- Rear half of a clamp that locks a rover's wheel arm at a chosen angle.
- Three M5 screws pass through a disc on the arm's shaft, then through arc slots in a fixed 8 mm wall. This part receives them behind the wall and pulls the wall against the disc.
- Datum: the wall's rear face, on the shaft's axis.
- Screws: on a 22.5 mm radius, 120° apart, reaching 7 mm past the datum and pulling 4 kN each.
- Shaft: Ø20 mm, standing 7 mm past the datum. A cable bush with an Ø18 flange sits on its end.
- Room: a round pocket, Ø56 mm and 25 mm deep.
- It turns ±15° with the arm while the clamp is slack.
- 40 a year; some dust.

Three loose nuts would each have to be held in the pocket while the arm is set. One ring with three threads holds itself, and spreads the pull over the wall beside the slots.

It is cut by laser from 8 mm 6061 plate, then drilled and tapped M5 in a jig. The 8 mm takes the whole 7 mm of screw. At 4 kN, the thread's cylinder of π x 5 x 7 = 110 mm² sees 36 MPa in shear, so aluminium needs no steel insert.

The outside diameter is 55 mm, which leaves 0.5 mm all round in the pocket and lets the ring turn with the arm. The bore is 20.4 mm: it clears the shaft, which needs no second guide, and lets the bush's flange through. Between thread and rim 2.5 mm of metal remains. Both faces stay as rolled, since the clamp only needs them flat.

The part in build123d (millimetres):

```python
"""Clamp ring. Takes the clamp screws behind the boss's wall"""

import math
from build123d import *

PLATE = 8
CUT_PLAY = 0.4
BOSS_BORE = 20
CLAMP_R, CLAMP_BOLT_R, CLAMP_ANGLES = 27.5, 22.5, (0, 120, 240)  # three M5 at 4 kN hold 40 N m; the arm's load is 5
UP = (Align.CENTER, Align.CENTER, Align.MIN)


def polar(r, angle, centre=(0, 0)):
    return (centre[0] + r * math.cos(math.radians(angle)), centre[1] + r * math.sin(math.radians(angle)))


CLAMP_BOLTS = [polar(CLAMP_BOLT_R, a) for a in CLAMP_ANGLES]

with BuildPart() as ring:
    Cylinder(CLAMP_R, PLATE, align=UP)
    Hole((BOSS_BORE + CUT_PLAY) / 2)
    with Locations(*CLAMP_BOLTS):
        Hole(5 / 2)

result = ring.part
```
